Frame of a cutting carriage, 600 a year, near hot plate. It must resist tipping with 2.3 kg hanging 430 mm left. Datum: floor under turret stud; x right as seen from the front, y rearward, z up.

- Turret: 12 mm stud, seat z121, head face z110.
- Axle bushes: 18 mm, y5.7 z38, faces x±76.
- Castor bushes: 12 mm, (±71.5,−211,44); keepers M4, z60; locks M6, y−197.
- Motor: face z110; M4 screws (±13,−95/−124); 3 mm dowels (0,−93/−126).
- Governor cover: (0,−187,78), opening 44; three M3 on radius 26, one uppermost.
- Clutch bores: 12 mm, x44 z80, faces y−187 and y51.5; detent M8 (18.3,75.9); stop 4 mm (4,89.9).
- Gland: M16×1.5 (−47,−187,77).
- Switch: 12 mm (−54.5,−146,111), tilted 14.5° forward; plate M3, x−71, ±12.5 along slope.
- Bottom cover: z12; M4 (±18,44), (±75,−131).
- Radius rod: M6 (±42,60,22).
- Shield: M6 (81.5,−24/−131,84).
- Board: M3 (−66.5,−41/−119,100).
- Earth: M4 (−37,−166,90).

The body has to hold the drive in line and also be the ballast. Cast iron does both, and a sand pattern suits 600 a year.

One core forms the inside, open below, so the drive can go in from underneath. Walls are 6 mm and the dial end is 8 mm. The right wall is 14 mm, which adds about 0.7 kg opposite the torch. It thins to 6 mm between y −54 and −40 to leave room for the drive wheel.

The sides have 1° of draft, and corners are rounded so the iron fills them. Faces that locate something carry 1.5 mm of stock and are milled: the rim, leg faces, motor foot and turret pad. Bosses stand where a thread, bush or stud needs depth.

The deck falls in an arc of R185 toward the dial. A flat milled into the arc gives the switch its tilted seat and leaves a panel 6.3 mm thick. Both axle bores are reamed on one line through the body, so the bushes align.

CAD program (CadQuery, mm):

```python
"""Housing."""

import math
import cadquery as cq

X, Y, Z = cq.Vector(1, 0, 0), cq.Vector(0, 1, 0), cq.Vector(0, 0, 1)
LEAD = 0.4
STOCK = 1.5
BLEND = 2
POINT = 0.3  # length of a 118 degree drill point, in diameters
COARSE = {2.5: 0.45, 3: 0.5, 4: 0.7, 5: 0.8, 6: 1, 8: 1.25, 10: 1.5}
CLEAR = {2.5: 2.9, 3: 3.4, 4: 4.5, 6: 6.6}


def polar(r, angle):
    return r * math.cos(math.radians(angle)), r * math.sin(math.radians(angle))


HALF, END_Y, LEG_Y = 84.5, -190, -222  # in plan, at the rim
BACK_Y = 54
RIM_Z, DECK_Z, LEG_Z = 12, 118, 44
PARTING_Z = RIM_Z - STOCK
WALL, END_WALL, BODY_DRAFT, SHOULDER_R = 6, 8, 1, 4  # walls
HEAVY_WALL, HEAVY_WALL_Y = 14, (-54, -40)  # the side away from the torch offsets it, and thins toward its wheel
LEG_INNER = 59.5
SLOPE_Y, SLOPE_R = -100, 185  # the deck falls in an arc toward the dial end
RAMP_Y, RAMP = -142, 35  # the rim rises here so that the castors swing round
PANEL_HALF, PANEL_FLARE = 29.5, 10
INDEX_Y, INDEX_DROP = -165, STOCK  # a milled flat that takes the engraved index
PAD_HALF, PAD_Y, PAD_R, PAD_Z = 76, (-63, BACK_Y - 10), 15, 121
LUG_X, LUG_W, LUG_H, LUG_OUT = 42, 22, 20, 6  # pads for the radius rod
AXLE_Z = 38
AXLE_BOSS_X = 76
MOTOR_Z = 78
FOOT_Z = 110
FOOT_Y = (-130, -89)
FOOT_SCREWS = [(x, y) for x in (-13, 13) for y in (-95, -124)]
FOOT_SCREW_Z = 113.6
FOOT_DOWELS, DOWEL_OUT = [(0, -93), (0, -126)], 4  # with the gear case's dowel they set the spur pair's centres
COVER_Y, COVER_OPENING, COVER_D = -187, 44, 60
COVER_SCREWS = [polar(26, a) for a in (90, 210, 330)]
CLUTCH_X = 44
CLUTCH_Z = 80
CLUTCH_BUSH_Y = BACK_Y - 2.5
GLAND_X, GLAND_Z = -47, 77
CASTOR_X, CASTOR_Y, LOCK_Y, KEEPER_Z = 71.5, -211, -197, 60
STUD_D = 12
STUD_BOSS_Z = 110
BOTTOM_SCREWS = [(-18, BACK_Y - 10), (18, BACK_Y - 10), (-75, -131), (75, -131)]
SHIELD_POSTS, SHIELD_SEAT_X = [(-24, 84), (-131, 84)], 81.5
BOARD_PLANE = cq.Plane((-61.5, -80, 100), Y, -Z)
BOARD_HOLES = [BOARD_PLANE.toWorldCoords(p) for p in [(-39, -5), (39, -5)]]
EARTH_AT = (-37, -166, 90)
SWITCH_TILT, SWITCH_X, PLATE_X, PLATE_SCREW = 14.5, -54.5, -71, 12.5
FACET_UP = cq.Vector(0, *polar(1, 90 + SWITCH_TILT))
FACET = cq.Plane(cq.Vector(0, SLOPE_Y, DECK_Z - SLOPE_R) + FACET_UP * (SLOPE_R - 0.8), X, FACET_UP)  # a milled flat under the switch
FACET_X, FACET_HALF, SWITCH_PANEL = (-90, -44), 20, 6.3


def pitch_r(module, teeth, helix=0):
    return module * teeth / math.cos(math.radians(helix)) / 2


WORM_MODULE, WORM_PITCH_D = 1.25, 15
LEAD_ANGLE = math.degrees(math.asin(WORM_MODULE / WORM_PITCH_D))
BRONZE_TEETH = 20
PINION_TEETH, AXLE_TEETH = 24, 48
UPRIGHT_Y = -43
OUTPUT_Y = round(UPRIGHT_Y + pitch_r(WORM_MODULE, BRONZE_TEETH, LEAD_ANGLE) + WORM_PITCH_D / 2, 2)
OUTPUT_Z = 60
SPUR_CENTRES = pitch_r(1, PINION_TEETH) + pitch_r(1, AXLE_TEETH) + 0.1  # opened for a backlash of 0.19
SPUR_ANGLE = 180 - math.degrees(math.asin((OUTPUT_Z - AXLE_Z) / SPUR_CENTRES))  # from the axle to the pinion
AXLE_Y = round(OUTPUT_Y - polar(SPUR_CENTRES, SPUR_ANGLE)[0], 2)
CLUTCH_TRAVEL = 9.5
REAR_L = 60
SHIFTER_L = 30.4
SHIFTER_SWING = math.degrees(math.asin(CLUTCH_TRAVEL / 2 / SHIFTER_L))
CLUTCH_STOP = (CLUTCH_X - REAR_L * 2 / 3, CLUTCH_Z + 9.9)  # the rear lever meets this pin with the gear in mesh
DETENT_R = 26
PLUNGER_D = 8
DETENT_OUT = polar(DETENT_R, 180 + SHIFTER_SWING)
DETENT = (CLUTCH_X + DETENT_OUT[0], CLUTCH_Z + DETENT_OUT[1])


def pilot(kind, d, depth, pitch):
    """Diameter and depth of the drill that goes before a tap or reamer."""
    if kind == "tap":
        return math.floor((d - pitch) * 10 + 0.51) / 10, depth + 2 * pitch
    return round(d - (0.2 if d < 13.1 else 0.5), 1), depth + 1


def spin(points, at, along):
    """Revolves a closed half section (d, z) about a line through at."""
    section = cq.Workplane("XZ").polyline([(d / 2, z) for d, z in points]).close()
    return section.revolve(360, (0, 0, 0), (0, 1, 0)).val().moved(cq.Plane(at, normal=along).location)


def rod(d, start, end, at, along, draft):
    """A round boss along a line through at; with draft it narrows toward its end."""
    length = abs(end - start)
    small = d / 2 - length * math.tan(math.radians(draft))
    return cq.Solid.makeCone(d / 2, small, length, cq.Vector(at) + along * start, along if end > start else -along)


def block(xs, ys, zs):
    return (
        cq.Workplane()
        .box(xs[1] - xs[0], ys[1] - ys[0], zs[1] - zs[0], centered=False)
        .translate((xs[0], ys[0], zs[0]))
    )


def rounded(workplane, us, vs, r):
    return (
        workplane.moveTo(sum(us) / 2, sum(vs) / 2)
        .rect(us[1] - us[0] - 2 * r, vs[1] - vs[0] - 2 * r)
        .offset2D(r)
    )


def inside_corners(part):
    """The edges along which two faces meet in a hollow."""
    solid = part.solids().val()

    def in_hollow(edge):
        middle = edge.positionAt(0.5)
        n = [face.normalAt(middle) for face in edge.ancestors(solid, "Face").Faces()]
        if len(n) != 2 or n[0].dot(n[1]) >= 0.95:
            return False
        return solid.isInside(middle + (n[0] - n[1]).normalized() * 0.2)

    return part.edges().filter(in_hollow)


def hole(kind, d, at, along, depth, pitch=0):
    """The cutter for a hole that starts at a point."""
    if kind == "seat":
        wall = [(0, -depth), (d, -depth), (d, 0), (0, 0)]
    elif kind == "sink":
        wall = [(0, 0), (d, 0), (0, d / 2)]
    elif kind in ("drill", "flat"):
        wall = [(0, -1), (d, -1), (d, depth), (0, depth + POINT * d * (kind == "drill"))]
    else:
        if kind == "tap":
            pitch = pitch or COARSE[d]
        drill_d, drill_depth = pilot(kind, d, depth, pitch)
        mouth = [(0, -1), (d, -1)]
        if kind == "ream":
            mouth = [(0, -1), (d + 2 * LEAD, -1), (d + 2 * LEAD, 0), (d, LEAD)]
        wall = [*mouth, (d, depth), (drill_d, depth), (drill_d, drill_depth), (0, drill_depth + POINT * drill_d)]
    return spin(wall, at, along)


HOUSING_HOLES = [
    *[hole("tap", 4, (x, y, RIM_Z), Z, 12) for x, y in BOTTOM_SCREWS],
    *[hole("ream", 12, (s * CASTOR_X, CASTOR_Y, LEG_Z), Z, 11) for s in (-1, 1)],
    *[hole("drill", 8.5, (s * CASTOR_X, CASTOR_Y, LEG_Z), Z, 24) for s in (-1, 1)],
    *[hole("tap", 6, (s * CASTOR_X, LOCK_Y, LEG_Z), Z, 18) for s in (-1, 1)],
    *[hole("tap", 3, p, Z, 7) for p in BOARD_HOLES],
    hole("tap", 4, EARTH_AT, Z, 8.5),
    *[hole("ream", 3.03, (x, y, FOOT_Z), Z, DOWEL_OUT + 0.5) for x, y in FOOT_DOWELS],
    *[hole("flat", CLEAR[6], (s * CASTOR_X, LOCK_Y, 94), -Z, 35) for s in (-1, 1)],
    *[hole("seat", 7.6, (x, y, FOOT_SCREW_Z), -Z, 5) for x, y in FOOT_SCREWS],
    *[hole("drill", CLEAR[4], (x, y, FOOT_SCREW_Z), -Z, 6) for x, y in FOOT_SCREWS],
    hole("ream", STUD_D, (0, 0, PAD_Z), -Z, 17),
    hole("seat", COVER_D + 1, (0, COVER_Y, MOTOR_Z), Y, 4),
    hole("bore", COVER_OPENING, (0, COVER_Y, MOTOR_Z), Y, 8),
    *[hole("tap", 3, (x, COVER_Y, MOTOR_Z + z), Y, 9.5) for x, z in COVER_SCREWS],
    hole("seat", 22, (GLAND_X, COVER_Y, GLAND_Z), Y, 4),
    hole("tap", 16, (GLAND_X, COVER_Y, GLAND_Z), Y, 10, 1.5),
    hole("seat", 17, (CLUTCH_X, COVER_Y, CLUTCH_Z), Y, 4),
    hole("ream", 12, (CLUTCH_X, COVER_Y, CLUTCH_Z), Y, 9),
    *[hole("tap", 4, (s * CASTOR_X, LEG_Y + 0.8, KEEPER_Z), Y, 8) for s in (-1, 1)],
    hole("seat", 18, (CLUTCH_X, CLUTCH_BUSH_Y, CLUTCH_Z), -Y, 3),
    hole("ream", 12, (CLUTCH_X, CLUTCH_BUSH_Y, CLUTCH_Z), -Y, 11),
    hole("drill", 4, (CLUTCH_STOP[0], BACK_Y - 1, CLUTCH_STOP[1]), -Y, 8),
    hole("tap", PLUNGER_D, (DETENT[0], BACK_Y - 1, DETENT[1]), -Y, 19),
    *[hole("tap", 6, (s * LUG_X, BACK_Y + LUG_OUT, RIM_Z + LUG_H / 2), -Y, 14.5) for s in (-1, 1)],
    *[hole("seat", 13, (SHIELD_SEAT_X, y, z), -X, 2) for y, z in SHIELD_POSTS],
    *[hole("tap", 6, (SHIELD_SEAT_X, y, z), -X, 16) for y, z in SHIELD_POSTS],
    hole("ream", 18, (HALF - 0.5, AXLE_Y, AXLE_Z), -X, 2 * HALF + 1),
    hole("drill", 12.2, FACET.toWorldCoords((SWITCH_X, 0)), -FACET_UP, 7.5),
    *[hole("tap", 3, FACET.toWorldCoords((PLATE_X, s * PLATE_SCREW)), -FACET_UP, 7.5) for s in (-1, 1)],
]


def under_deck(drop):
    """All that lies under the deck's line, lowered by drop."""
    r = SLOPE_R - drop
    middle, nose = [(SLOPE_Y + y, DECK_Z - SLOPE_R + z) for y, z in (polar(r, 112.5), polar(r, 135))]
    return (
        cq.Workplane("YZ", origin=(-HALF - 10, 0, 0))
        .moveTo(SLOPE_Y, DECK_Z - drop)
        .threePointArc(middle, nose)
        .lineTo(nose[0], -50)
        .lineTo(BACK_Y + 10, -50)
        .lineTo(BACK_Y + 10, DECK_Z - drop)
        .close()
        .extrude(2 * (HALF + 10))
    )


def starts_slope(edge):
    return abs(edge.Center().y - SLOPE_Y) < 0.01 and edge.Length() > HALF


def shoulders(body):
    """All edges but those at the parting and the line where the slope starts."""
    return body.edges().filter(lambda e: e.Center().z > RIM_Z and not starts_slope(e))


def drafted(corners, top):
    return (
        cq.Workplane(origin=(0, 0, PARTING_Z))
        .polyline(corners)
        .close()
        .extrude(top - PARTING_Z, taper=BODY_DRAFT)
    )


def housing_skin():
    """The outside of the casting, solid down to its parting."""
    half = [(LEG_INNER, END_Y), (LEG_INNER, LEG_Y), (HALF, LEG_Y), (HALF, BACK_Y)]
    corners = half + [(-x, y) for x, y in reversed(half)]
    body = shoulders(drafted(corners, DECK_Z + 5).intersect(under_deck(0))).fillet(SHOULDER_R)

    foot = PANEL_HALF + 30 * math.tan(math.radians(PANEL_FLARE))
    panel = (
        cq.Workplane("XZ", origin=(0, SLOPE_Y + 5, 0))
        .polyline([(-foot, DECK_Z - 30), (foot, DECK_Z - 30), (PANEL_HALF, DECK_Z), (-PANEL_HALF, DECK_Z)])
        .close()
        .extrude(120)
        .intersect(drafted([(-50, END_Y), (50, END_Y), (50, 0), (-50, 0)], DECK_Z + 5))
        .edges()
        .filter(lambda e: e.Center().z > DECK_Z - 29 and e.Center().y < SLOPE_Y)
        .fillet(3)
    )

    pad = rounded(cq.Workplane(origin=(0, 0, DECK_Z)), (-PAD_HALF, PAD_HALF), PAD_Y, PAD_R)
    skin = panel.union(body).union(pad.extrude(PAD_Z + STOCK - DECK_Z, taper=35))
    for x in (-LUG_X, LUG_X):
        lug = rounded(
            cq.Workplane(origin=(0, 0, PARTING_Z)),
            (x - LUG_W / 2, x + LUG_W / 2),
            (BACK_Y - 4, BACK_Y + LUG_OUT),
            3,
        )
        skin = skin.union(lug.extrude(RIM_Z + LUG_H - PARTING_Z, taper=BODY_DRAFT))

    # blended on one side of the middle, then mirrored
    return (
        inside_corners(skin)
        .filter(lambda e: e.Center().x < 1)
        .fillet(BLEND)
        .intersect(block((-HALF - 10, 0), (LEG_Y - 10, BACK_Y + 10), (0, PAD_Z + 5)))
        .mirror("YZ", union=True)
    )


def housing_room():
    """What the core leaves free: the inside, less its bosses, and the room under the legs."""
    (front, back), thin, thick = (END_Y + END_WALL, BACK_Y - WALL), HALF - WALL, HALF - HEAVY_WALL
    corners = [(-thin, front), (thick, front), (thick, HEAVY_WALL_Y[0]), (thin, HEAVY_WALL_Y[1]), (thin, back), (-thin, back)]
    under_panel = block((-24, 24), (END_Y + END_WALL + 2.5, SLOPE_Y - 4.5), (60, DECK_Z - WALL)).edges("|Y").fillet(3)
    room = (
        shoulders(drafted(corners, DECK_Z).intersect(under_deck(WALL)))
        .fillet(3)
        .union(under_panel)  # under the centre panel
        .cut(block((-20, 20), (FOOT_Y[0] - 2, FOOT_Y[1] + 2), (FOOT_Z - STOCK, DECK_Z)))
        .cut(rod(26, DECK_Z, STUD_BOSS_Z - STOCK, (0, 0, 0), Z, 5))
        .edges(cq.selectors.NearestToPointSelector((0, 0, DECK_Z - WALL)))
        .fillet(BLEND)
    )
    for s in (-1, 1):
        room = room.cut(rod(30, HALF, AXLE_BOSS_X - STOCK, (0, AXLE_Y, AXLE_Z), X * s, 5))
    for x, y in BOTTOM_SCREWS:
        room = room.cut(rod(14, DECK_Z, 0, (x, y, 0), Z, 0.5))
    for p in BOARD_HOLES:
        room = room.cut(rod(11, -15, STOCK, p, -Z, 3))
    switch_pad = rounded(cq.Workplane(FACET), (SWITCH_X - 12, SWITCH_X + 12), (-17, 17), 2).extrude(-SWITCH_PANEL)
    room = (
        room.cut(switch_pad)
        .cut(rod(13, -20, STOCK, EARTH_AT, -Z, 3))
        .cut(rod(22, BACK_Y, BACK_Y - 11, (CLUTCH_X, 0, CLUTCH_Z), Y, 5))
        .cut(rod(16, HALF, 71, (0, *SHIELD_POSTS[0]), X, 5))
    )
    top = RAMP_Y - (LEG_Z - STOCK - RIM_Z) / math.tan(math.radians(RAMP))
    under = [
        (RAMP_Y + STOCK / math.tan(math.radians(RAMP)), RIM_Z - STOCK),
        (top, LEG_Z - STOCK),
        (LEG_Y - 15, LEG_Z - STOCK),
        (LEG_Y - 15, RIM_Z - STOCK),
    ]
    return room.union(
        cq.Workplane("YZ", origin=(-HALF - 15, 0, 0)).polyline(under).close().extrude(2 * (HALF + 15))
    )


HOUSING_FLATS = [  # faces milled from below: x, y and z of what is taken off
    ((-HALF - 5, HALF + 5), (RAMP_Y - 5, BACK_Y + LUG_OUT + 5), (0, RIM_Z)),
    ((-HALF - 5, HALF + 5), (LEG_Y - 5, END_Y + 1), (RIM_Z, LEG_Z)),
    ((-21, 21), (FOOT_Y[0] - 3, FOOT_Y[1] + 3), (FOOT_Z - 2, FOOT_Z)),
]
HOUSING_SPOTS = [
    hole("seat", 28, (0, 0, STUD_BOSS_Z), Z, 2),
    hole("seat", 14, EARTH_AT, Z, 2),
    *[hole("seat", 11.5, p, Z, 2) for p in BOARD_HOLES],
]
INDEX_MARK = (END_Y + 5, END_Y + 17, 0.4)

housing = housing_skin().cut(housing_room())
for flat in HOUSING_FLATS:
    housing = housing.cut(block(*flat))
housing = (
    housing.cut(block((-AXLE_BOSS_X, AXLE_BOSS_X), (AXLE_Y - 16, AXLE_Y + 16), (RIM_Z, AXLE_Z + 16)))
    .cut(block((-HALF, HALF), PAD_Y, (PAD_Z, PAD_Z + 5)))
    .cut(block((-40, 40), (END_Y - 5, INDEX_Y), (DECK_Z - INDEX_DROP, PAD_Z)))
)
start, end, deep = INDEX_MARK
top = DECK_Z - INDEX_DROP
index = (
    cq.Workplane("XZ", origin=(0, start, 0))
    .polyline([(-deep, top), (0, top - deep), (deep, top)])
    .close()
    .extrude(start - end)
)
facet = (
    cq.Workplane(FACET)
    .moveTo(sum(FACET_X) / 2, 0)
    .rect(FACET_X[1] - FACET_X[0], 2 * FACET_HALF)
    .extrude(3)
)
housing = housing.cut(index).cut(facet)
for cutter in [hole("sink", 2 * deep, (0, y, top), -Z, 0) for y in (start, end)] + HOUSING_SPOTS + HOUSING_HOLES:
    housing = housing.cut(cutter)

result = housing
```
